This is the floor of a robot's carton gripper: the clamp's cylinder stands on it and the jaws hang below. Datum: the gripper's centre, x along the clamp.

- Two end plates, 15 mm thick and 440 wide, centred at x = ±337.5, with M8 threads in their lower edges at y = 0 and ±180.
- Cylinder foot on top: two M8 at x = −20.5, y = ±35.
- Two 240 mm rails below, at y = ±150, centred on x = −140; four M5 each, 60 mm apart.
- A post, 20 × 60 mm, passes through at y = 0. Its centre travels from x = −160 to −60.
- Fixed jaw below: four M8 at y = ±70 and ±190, to be set at x = 85, 105, 125 or 150.
- Grip: 990 N, acting 125 mm below.
- The robot carries it, so weight counts. 300 a year.

Whatever bolts on meets one of two flat faces, so this stays a flat plate: 6061-T6, laser-cut to 690 × 440 mm, then drilled and tapped. The 12 mm thickness gives the jaw's M8 screws room for 10 mm of thread, with no nuts to hold from above.

Four rows of four threads set the jaw. The post's window is 132 × 72 mm, which leaves 6 mm at both ends of the stroke and at the sides, so the cylinder's own ends stop the jaw and not the plate.

Two more windows take out about 1.6 kg. The larger leaves 100 mm of width. If that strip took the whole grip moment, 990 N × 125 mm = 124 N m, it would see 52 MPa.

The end plates' screws lie 7.5 mm from the plate's ends, which leaves only 3 mm outside the holes. I accept that to keep the ends flush.

The model, in build123d:

```python
"""Deck plate."""

import math
from collections import namedtuple
from types import SimpleNamespace as Sizes
from build123d import *

def grid(xs, ys):
    return [(x, y) for x in xs for y in ys]


LEAD = 0.8  # lead-in of bored seats
PITCH = {3: 0.5, 4: 0.7, 5: 0.8, 6: 1, 8: 1.25, 10: 1.5, 12: 1.75, 16: 2, 20: 2.5}
CLEAR = {3: 3.4, 4: 4.5, 5: 5.5, 6: 6.6, 8: 9, 10: 11, 12: 13.5, 16: 17.5, 20: 22}
BEAM = Sizes(long=660, wide=40, high=80, y=125, z=-60)  # slotted profile, slot 8
END_PLATE = Sizes(thick=15, top=-12, low=-335, half=220, narrow=150)
DECK_PLATE = Sizes(thick=12, bolts=(-180, 0, 180))
RAIL = Sizes(x=-140, y=150, long=240, high=30, holes=[(-90 + 60 * k, 0) for k in range(4)], taps=grid((-18, 18), (-16, 16)))  # size 20
POST = Sizes(x=-90, thick=20, wide=60, high=102, room=6)  # room: in the deck's window, at both ends of the stroke and beside it
CLAMP = Sizes(z=-298, face=-13, holes=grid((-23.25, 23.25), (-23.25, 23.25)), foot=(15, 90, 75), stroke=100, out=30)  # ISO 15552, 50 x 100
CLAMP_RANGE = (-CLAMP.out, CLAMP.stroke - CLAMP.out)  # the cylinder's own cushioned ends stop the jaw
FIXED_JAW_HOLES = grid((125,), (-190, -70, 70, 190))
JAW_ROWS = [(x, 0) for x in (-40, -20, 0, 25)]  # the pads span 290 to 390 as drawn, 250 to 415 over all rows
Cut = namedtuple("Cut", "kind at way d depth through pitch")


def holes(kind, face, points, d, depth, through=False, pitch=None):
    """Holes into a face. kind: drill, tap, ream, sink (flat counterbore) or seat (bored, with a lead-in)."""
    return [Cut(kind, face.from_local_coords((x, y, 0)), -face.z_dir, d, depth, through, pitch or PITCH.get(d)) for x, y in points]


def machine(cuts):
    """Takes a list of holes out of the part that is being built."""
    for kinds in (("seat",), ("sink",), ("drill", "tap", "ream")):
        tools = []
        for cut in (c for c in cuts if c.kind in kinds):
            r = cut.d / 2
            side = [(r + LEAD, 0), (r, LEAD)] if cut.kind == "seat" else [(r, 0)]
            side.append((r, cut.depth))
            if cut.kind == "tap" and not cut.through:
                side += [(r - cut.pitch / 2, cut.depth), (r - cut.pitch / 2, cut.depth + 3 * cut.pitch)]
            section = Face(Wire.make_polygon([(x, 0, z) for x, z in [(0, 0), *side, (0, side[-1][1])]]))
            tools.append(Plane(cut.at, z_dir=cut.way) * Solid.revolve(section, 360, Axis.Z))
        if tools:
            add(tools, mode=Mode.SUBTRACT)


def above(z, x=0, y=0):
    return Plane((x, y, z), (1, 0, 0), (0, 0, 1))


def shifted(points, *places):
    return [(x + u, y + v) for u, v in places for x, y in points]


def belt(wheels):
    """The outline that a belt takes anticlockwise round circles (x, y, radius); a negative radius is a hollow."""
    runs = []
    for (x0, y0, r0), (x1, y1, r1) in zip(wheels, wheels[1:] + wheels[:1]):
        heading = math.atan2(y1 - y0, x1 - x0) - math.asin((r1 - r0) / math.hypot(x1 - x0, y1 - y0))
        out = Vector(math.sin(heading), -math.cos(heading))
        runs.append((Vector(x0, y0) + out * r0, Vector(x1, y1) + out * r1))
    edges = []
    for (a, b), (c, _) in zip(runs, runs[1:] + runs[:1]):
        edges += [Edge.make_line(a, b), Edge.make_tangent_arc(b, b - a, c)]
    return Face(Wire(edges))


def rounded(corners):
    """A polygon (x, y, corner radius), anticlockwise, as the circles of a belt."""
    wheels = []
    for before, (x, y, r), after in zip(corners[-1:] + corners[:-1], corners, corners[1:] + corners[:1]):
        a, b = ((Vector(p[0], p[1]) - Vector(x, y)).normalized() for p in (before, after))
        centre = Vector(x, y) + (a + b).normalized() * (r / math.sin(math.acos(a.dot(b)) / 2))
        wheels.append((centre.X, centre.Y, math.copysign(r, b.cross(a).Z)))
    return wheels


def oblong(x0, x1, y0, y1, r):
    return belt(rounded([(x0, y0, r), (x1, y0, r), (x1, y1, r), (x0, y1, r)]))


def centred(wide, high, r):
    return oblong(-wide / 2, wide / 2, -high / 2, high / 2, r)


END_X = BEAM.long / 2 + END_PLATE.thick / 2
FOOT_X = CLAMP.face - CLAMP.foot[0] / 2
FOOT_SCREWS = grid((0,), (-35, 35))
RAILS = [(RAIL.x, -RAIL.y), (RAIL.x, RAIL.y)]
DECK_SCREWS = grid((-END_X, END_X), DECK_PLATE.bolts)
DECK_CUTS = (holes("drill", above(DECK_PLATE.thick), DECK_SCREWS + shifted(FOOT_SCREWS, (FOOT_X, 0)), CLEAR[8], DECK_PLATE.thick, True)
             + holes("tap", above(DECK_PLATE.thick), shifted(RAIL.holes, *RAILS), 5, DECK_PLATE.thick, True)
             + holes("tap", above(DECK_PLATE.thick), shifted(FIXED_JAW_HOLES, *JAW_ROWS), 8, DECK_PLATE.thick, True))


def deck_outline():
    half = BEAM.long / 2 + END_PLATE.thick
    post_way = Pos(POST.x - sum(CLAMP_RANGE) / 2, 0) * centred(CLAMP.stroke + POST.thick + 2 * POST.room, POST.wide + 2 * POST.room, POST.room)
    windows = [post_way, oblong(200, 300, -170, 170, 25), oblong(-300, -220, -110, 110, 25)]
    return (oblong(-half, half, -END_PLATE.half, END_PLATE.half, 4) - windows).face()


outline = deck_outline()
thick = DECK_PLATE.thick
cuts = DECK_CUTS

with BuildPart() as part:
    extrude(outline, thick, dir=(0, 0, 1))
    machine(cuts)

result = part.part
```
